Each front wheel of a driverless forklift needs a cover over its top and front, welded into the chassis. Measured from the wheel's axis, the wheel has a radius of 125 mm and is 100 wide. It runs between two 20 mm steel plates whose outer faces are 170 apart. Their tops lie 134 above the axis and their front edges 134 ahead of it, with a corner radius of 12. A bulkhead closes the space 240 behind the axis, and the truck's underside is 95 below it. A 20 mm upright plate that steadies the mast will be welded on top. The cover meets knocks at walking pace on a dry indoor floor. We need 60 a year.

The cover has to close two sides of a box and take welds from 20 mm plate. I make it from one strip of 6 mm S235, laser cut 170 wide to match the outer faces of the two plates, and folded once. A single fold puts bent steel, not a weld seam, at the front upper corner, where the truck gets knocked.

The inside radius is 10, so the sheet lies close round the plates' 12 mm corners. The front leg is 235 high and ends level with the truck's underside. The top leg is 380 long and reaches the bulkhead. Lying on the plates' edges, the sheet clears the tyre by 134 - 125 = 9 mm above and in front. It has no holes, as everything that meets it is welded.

The part in CadQuery (millimetres):

```python
"""Wheel guard.

x runs forward from the truck's rear face, y up from the floor and z across the wheel, whose axis is at x = 1380, y = 125.
"""

import cadquery as cq

HALF = 510  # half the body's width
WALL = 10
INSIDE = HALF - WALL
BELLY = 30  # ground clearance
BAY_FRONT = 1140
NOSE = 1520
GUARD_Y, GUARD_TOP, GUARD_T, GUARD_R = 330, 265, 6, 10
OUTER_R = GUARD_R + GUARD_T  # GUARD_R is the inside radius of the bend

result = (
    cq.Workplane("XY")
    .moveTo(NOSE, BELLY)
    .lineTo(NOSE, GUARD_TOP - OUTER_R)
    .tangentArcPoint((-OUTER_R, OUTER_R))
    .lineTo(BAY_FRONT, GUARD_TOP)
    .lineTo(BAY_FRONT, GUARD_TOP - GUARD_T)
    .lineTo(NOSE - OUTER_R, GUARD_TOP - GUARD_T)
    .tangentArcPoint((GUARD_R, -GUARD_R))
    .lineTo(NOSE - GUARD_T, BELLY)
    .close()
    .extrude(INSIDE - GUARD_Y)
)
```
